Design the rear shell of a syringe pump's driving head, which the hand holds. Positions are (toward the pump's back, up) from the drive tube's axis; depths run from the head's syringe-side face.

- **Front shell:** meets at depth 18 on an 86 x 61 mm oval, centred at (-21, 18.5), long axis 40 degrees from upright toward the front. Its screw bosses stand at (-17, -11.5), (-42, 46.5) and (-1.2, 18.1). Its wall is 2.2 mm thick, and a 1 mm sealing cord lies in a rebate 0.8 mm deep inside its rim.
- **Load cell:** its rear face, at depth 8, delivers 100 N at (-30, 30.4), away from the syringe.
- **Slider:** depth 10 to 14, stem 14 wide, moves vertically at -30.
- **Lever:** 10 mm hub at (0, 0) with a 10 x 1.5 O-ring. Outside, its arm reaches up to (-33, 50) and swings 21 degrees toward the back under 20 N.
- **Sensors:** two, 5 mm across, at (-25, -5.5) and (-19.5, 32), facing depth 14 from 0.6 mm.

IPX3, wiped with ethanol or bleach. 10,000 yearly.

The plunger's force enters this shell at one point, so I start there. An 8 mm square post rises from the floor to the load cell: 100 N / 57.4 mm² = 1.7 N/mm² beside its screw hole. Its root is rounded by 0.8 mm. The load falls inside the triangle of the three screws, so all of them pull and the seam is not levered open on one side.

PBT-GF30, injection moulded, gives a stiff shell that stands up to alcohol wiping. The post, guides and sensor seats come in the same shot. The floor is 2.2 mm thick. A 2 mm lip enters the front shell and lines the two up. It also closes the sealing cord's seat, and the flat rim beside it squeezes the cord by 20%.

Outside, a curved grip 3.4 mm thick and up to 11 mm high stands on the side toward which the lever closes. The hand squeezes one against the other, so the head is not pushed aside.

The lever turns in a 10.2 mm bore. Its O-ring lies in a 12.4 mm gland, squeezed 20%. Two ribs end 0.2 mm behind the slider and keep it in its plane.

The model, in FreeCAD:

```python
"""Head back."""

import FreeCAD as App
import Part
from FreeCAD import Vector
from math import atan2, cos, degrees, radians, sin, tan

DRAFT = 1
V_Y, V_Z, V_SLOPE = -12, 82.5, 30  # the trough in the pump's case where the syringe lies; like TUBE_Y and TUBE_Z, in the case's own coordinates
PILOT, CLEAR, BOSS_D = 2.4, 3.4, 6.5  # for 2.9 thread-forming screws
ROOT_R = 0.8
BARREL_D = 29.3
AXIS_Z = V_Z + BARREL_D / 2 / cos(radians(V_SLOPE))
TUBE_Y = 18
TUBE_Z = 69
SENSOR_D = 5
SENSOR_L = 6
HUB_D = 10
SQUEEZE = 21
LEAD_IN = 20
GLAND_LEAD = 0.6
HEAD_AT, HEAD_A, HEAD_B, HEAD_TILT = (-21, 18.5), 43, 30.5, 130
HEAD_SEAM = 18
HEAD_T = 25
HEAD_WALL = 2.2
GRIP_H = 11
LEVER_IN = HEAD_T - HEAD_WALL - 1.5
GLAND = (2.4, 1.9)
PAD_AT = (V_Y - TUBE_Y, AXIS_Z - TUBE_Z)
PIVOT_V = 28.5
LINK_W = 10
LINK_T = 4
POST = 8
STEM_W = 14
CELL_W = 6
CELL_T = 2
HEAD_SENSORS, SENSOR_W = [(-25, -5.5), (-19.5, 32)], LINK_W + LINK_T + 0.6  # where the sensors stand, and the depth of their faces
CRANK_R = 3
LOBE_ARM = 17
LOBE_ANGLE = 135
STOP_AT = App.Rotation(Vector(0, 0, 1), LOBE_ANGLE - SQUEEZE).multVec(Vector(LOBE_ARM, -CRANK_R - BOSS_D / 2, 0))
HEAD_SCREWS = [(-17, -11.5), (-42, 46.5), (STOP_AT.x, STOP_AT.y)]
GRIP_PATH = [(-1.5, 38), (6, 24), (10.5, 6), (7.5, -7), (-1, -10.5), (-10, -4.5), (-17, 2), (-27, 5)]


def post(at, d, z0, z1, taper=DRAFT):
    """A round boss or cored hole, d across at z0, that narrows by its draft toward z1."""
    base, way, high = Vector(at[0], at[1], z0), Vector(0, 0, z1 - z0), abs(z1 - z0)
    if taper:
        return Part.makeCone(d / 2, d / 2 - high * tan(radians(taper)), high, base, way)
    return Part.makeCylinder(d / 2, high, base, way)


def lead_in(at, d, z, long):
    """The cone at the mouth of a bore d across that takes an O-ring; the bore runs from z the way of long."""
    return post(at, d + 2 * abs(long) * tan(radians(LEAD_IN)), z, z + long, LEAD_IN)


def rectangle(at, a, b, z, r):
    """The outline of a rectangle with half sides a and b and corners of radius r."""
    x, y = at
    if not r:
        corners = [Vector(x + i * a, y + j * b, z) for i, j in ((1, 1), (-1, 1), (-1, -1), (1, -1))]
        return Part.makePolygon(corners + corners[:1])
    arcs = []
    for k, (i, j) in enumerate(((1, 1), (-1, 1), (-1, -1), (1, -1))):
        circle = Part.Circle(Vector(x + i * (a - r), y + j * (b - r), z), Vector(0, 0, 1), r)
        arcs.append(Part.ArcOfCircle(circle, radians(90 * k), radians(90 * k + 90)))
    edges = []
    for k, arc in enumerate(arcs):
        edges += [arc.toShape(), Part.LineSegment(arc.EndPoint, arcs[(k + 1) % 4].StartPoint).toShape()]
    return Part.Wire(edges)


def block(at, size, z0, z1, r=0.5, taper=DRAFT):
    """A rectangular block, of the given size at z0, drawn to z1 with draft."""
    ends = sorted([(z0, 0), (z1, abs(z1 - z0) * tan(radians(taper)))])
    return Part.makeLoft([rectangle(at, size[0] / 2 - less, size[1] / 2 - less, z, r - less if r else 0) for z, less in ends], True, True)


def oval(inset, w0, w1, widest=HEAD_SEAM):
    """The head's outline between two depths."""
    c, s = cos(radians(HEAD_TILT)), sin(radians(HEAD_TILT))
    wires = []
    for w in (w0, w1):
        less = inset + abs(w - widest) * tan(radians(DRAFT))
        center = Vector(HEAD_AT[0], HEAD_AT[1], w)
        ellipse = Part.Ellipse(center + Vector(c, s, 0) * (HEAD_A - less), center + Vector(-s, c, 0) * (HEAD_B - less), center)
        wires.append(Part.Wire([ellipse.toShape()]))
    return Part.makeLoft(wires, True, True)


RAILS = [(PAD_AT[0] + s * 11.5, PIVOT_V) for s in (-1, 1)]


def spline(points):
    curve = Part.BSplineCurve()
    curve.interpolate(points)
    return curve


def curved_wall(points, half, w0, w1):
    wires = []
    for w, less in ((w0, 0), (w1, abs(w1 - w0) * tan(radians(DRAFT)))):
        curve = spline([Vector(x, y, w) for x, y in points])
        path, length, reach = curve.toShape(), curve.length(), half - less
        spots = [curve.parameterAtDistance(length * k / 16, curve.FirstParameter) for k in range(17)]
        middle = [path.valueAt(t) for t in spots]
        along = [path.tangentAt(t).normalize() for t in spots]
        left = [p + Vector(-t.y, t.x, 0) * reach for p, t in zip(middle, along)]
        right = [p + Vector(t.y, -t.x, 0) * reach for p, t in zip(middle, along)]
        wires.append(Part.Wire([
            spline(left).toShape(),
            Part.Arc(left[-1], middle[-1] + along[-1] * reach, right[-1]).toShape(),
            spline(right[::-1]).toShape(),
            Part.Arc(right[0], middle[0] - along[0] * reach, left[0]).toShape(),
        ]))
    return Part.makeLoft(wires, True, True)


def scallop(v, w, r):
    """The hollow for a finger across a grip, deepest at (v, w)."""
    return Part.makeCylinder(r, 140, Vector(-70, v, w + r), Vector(1, 0, 0))


def screw_boss(at, z0, z1):
    """A boss for a head screw, turned so that its seam faces the head's wall."""
    turn = degrees(atan2(HEAD_AT[1] - at[1], HEAD_AT[0] - at[0]))
    boss = post(at, 9, z0, z1).rotated(Vector(at[0], at[1], 0), Vector(0, 0, 1), turn)
    return boss.common(oval(0.5, HEAD_SEAM, HEAD_T))


HEAD_SCREW_W = HEAD_SEAM + 3


def make_head_back():
    inner = HEAD_T - HEAD_WALL
    shell = oval(0, HEAD_SEAM, HEAD_T)
    shell = shell.makeFillet(2.5, [e for e in shell.Edges if abs(e.CenterOfMass.z - HEAD_T) < 0.01])
    grip = curved_wall(GRIP_PATH, 1.7, HEAD_T - 2.6, HEAD_T + GRIP_H).cut(scallop(19, HEAD_T + GRIP_H - 2, 100))
    shell = shell.fuse(grip).removeSplitter()
    shell = shell.fuse(post(HEAD_SCREWS[0], 11, HEAD_T - 2.6, HEAD_T + 5.5)).removeSplitter()
    shell = shell.fuse(oval(HEAD_WALL + 0.15, HEAD_SEAM, HEAD_SEAM - 2)).removeSplitter()  # lip
    shell = shell.cut(oval(HEAD_WALL + 1.4, HEAD_SEAM - 2, inner, HEAD_SEAM - 2))
    rim = max([e for e in shell.Edges if abs(e.CenterOfMass.z - inner) < 0.01], key=lambda e: e.Length)
    shell = shell.makeFillet(HEAD_WALL / 2, [rim])

    shell = shell.fuse([screw_boss(at, inner + 1, HEAD_SEAM) for at in HEAD_SCREWS]).removeSplitter()
    shell = shell.fuse(block(PAD_AT, (POST, POST), CELL_W + CELL_T, inner + 1, 1.5, -0.5)).removeSplitter()
    ribs = [block(at, (1.8, 12), inner + 1, LINK_W + LINK_T + 0.2, taper=0.6) for at in RAILS]
    ribs.append(block((PAD_AT[0], 17.5), (1.8, 19), inner + 1, LINK_W + LINK_T + 1, taper=0.6))
    ribs += [block((PAD_AT[0] + s * (STEM_W / 2 + 1.2), 13.4), (2, 3.6), inner + 1, LINK_W, taper=0.6) for s in (-1, 1)]
    shell = shell.fuse(ribs).removeSplitter()
    root = [
        e for e in shell.Edges
        if abs(e.CenterOfMass.z - inner) < 0.01
        and e.BoundBox.XMin > PAD_AT[0] - POST / 2 - 1 and e.BoundBox.XMax < PAD_AT[0] + POST / 2 + 1
        and e.BoundBox.YMin > 0 and e.BoundBox.YMax < PAD_AT[1] + POST
    ]
    shell = shell.makeFillet(ROOT_R, root)  # the post's root

    bosses = [post((0, 0), HUB_D + 4, LEVER_IN, inner + 1, -DRAFT)]
    bosses += [post(at, SENSOR_D + 3, SENSOR_W, inner + 1, -0.6) for at in HEAD_SENSORS]
    shell = shell.fuse(bosses).removeSplitter()
    for u, v in HEAD_SENSORS:  # seats, slotted for the leads
        shell = shell.cut([
            post((u, v), SENSOR_D + 0.15, LINK_W, SENSOR_W + SENSOR_L, 0),
            post((u, v), SENSOR_D - 1.4, LINK_W, inner, 0.6),
            block((u + 3, v), (4, 1.8), LINK_W + LINK_T, inner, 0, 0.6),
        ])
    shell = shell.cut([
        post((0, 0), HUB_D + 0.2, LEVER_IN, HEAD_T, 0),
        post((0, 0), HUB_D + GLAND[0], HEAD_T - GLAND[1], HEAD_T, 0),
        post(PAD_AT, PILOT + 0.05, CELL_W + CELL_T, inner, 0.55),
    ])
    shell = shell.cut(lead_in((0, 0), HUB_D + GLAND[0], HEAD_T, -GLAND_LEAD))
    shell = shell.cut([post(at, CLEAR, HEAD_SEAM, HEAD_SCREW_W, 0) for at in HEAD_SCREWS] + [post(at, 6.4, HEAD_T + 6, HEAD_SCREW_W) for at in HEAD_SCREWS])
    shell = shell.cut([post(at, BOSS_D + 0.2, HEAD_SEAM - 3, HEAD_SEAM, 0) for at in HEAD_SCREWS])
    return shell.removeSplitter()


result = make_head_back()
Part.show(result)
```
